- Keeps a cylinder's cushion adjuster from being unscrewed right out while the cylinder is under pressure.
- Goes into a plain counterbore in die-cast aluminium, 10 mm across and 3.4 mm deep, after the adjuster is in.
- The adjuster's flat 7.9 mm head backs up against it at the 3.4 mm depth. A 2 mm hexagon key must still reach the head's centre.
- Air pushes the adjuster outward with up to 80 N; a heavy hand on the key adds more, through the adjuster's M5 x 0.5 thread.
- It must stay below the outer face, and the counterbore's wall has no groove.
- Factory air, -20 to +80 °C. 20,000 a year.

With no groove for a snap ring, the part has to grip a smooth wall. A star washer does that: its teeth give on the way in and dig in when pushed back.

It is blanked from 0.3 mm hard 301 strip, which is springy and rustproof, and the teeth are formed up in the press. Six teeth, each 1.5 mm wide, lean 25 degrees toward the mouth. They reach 10.2 mm across at their middles and 10.3 mm at their corners, so each is too long for the 10 mm bore by 0.1 mm at its middle and 0.15 mm at its corners.

The flat ring is 7.4 mm across with a 4.6 mm hole. The key passes freely, and a band 1.4 mm wide remains for the adjuster's head to stop against.

The hold should be several times the 80 N but must be tested, and with the key too, which is the harder load. 10 N at the end of a 50 mm key is 0.5 N m, and the thread turns that into about 500 N: 0.5 N m / (0.2 x 5 mm). So a key turned on past the stop could lift the washer out, even without much force. The cylinder's instructions must say to open the adjuster three turns at most from shut, and to stop where it resists.

CAD program (build123d, mm):

```python
"""Retainer for the cushion adjuster. A star washer: its teeth give on the way in, and dig into the counterbore's wall when the adjuster backs against it.

Its underside, at z = 0, lies at the counterbore's 3.4 mm depth; z runs toward the mouth.
"""

from math import cos, radians, sin
from build123d import *

RETAINER_D, RETAINER_RING_D, RETAINER_HOLE, RETAINER_T = 10.2, 7.4, 4.6, 0.3
RETAINER_TEETH = 6
TOOTH_W = 1.5
BARB_AT, BARB_R, BARB_ANGLE = 3.85, 1.2, 25  # the teeth lean toward the mouth
BARB_L = (RETAINER_D / 2 - BARB_AT - (BARB_R + RETAINER_T) * sin(radians(BARB_ANGLE))) / cos(radians(BARB_ANGLE))


def sharp_corners(sketch):
    """The vertices at which two edges meet at an angle."""
    ends = [(edge @ t, edge % t) for edge in sketch.edges() for t in (0, 1)]

    def bent(point):
        a, b = [way for at, way in ends if (at - point).length < 1e-4]
        return abs(a.dot(b)) < 0.999
    return [v for v in sketch.vertices() if bent(Vector(v))]


def star(reach):
    """The retainer's outline in the flat, with its teeth out to this radius."""
    with BuildSketch() as outline:
        Circle(RETAINER_RING_D / 2)
        with PolarLocations(reach / 2, RETAINER_TEETH):
            Rectangle(reach, TOOTH_W)
        fillet([v for v in sharp_corners(outline.sketch_local) if Vector(v).length < BARB_AT], RETAINER_T / 2)
    return outline.sketch


with BuildPart() as barb:
    with BuildSketch(Plane.YZ.offset(BARB_AT)):
        Rectangle(TOOTH_W, RETAINER_T, align=(Align.CENTER, Align.MIN))
    revolve(axis=Axis((BARB_AT, 0, RETAINER_T + BARB_R), (0, -1, 0)), revolution_arc=BARB_ANGLE)
    extrude(barb.faces().sort_by(Axis.X)[-1], BARB_L)
with BuildPart() as retainer:
    extrude(star(BARB_AT), RETAINER_T)
    Hole(RETAINER_HOLE / 2)
    with PolarLocations(0, RETAINER_TEETH):
        add(barb.part)

result = retainer.part
```
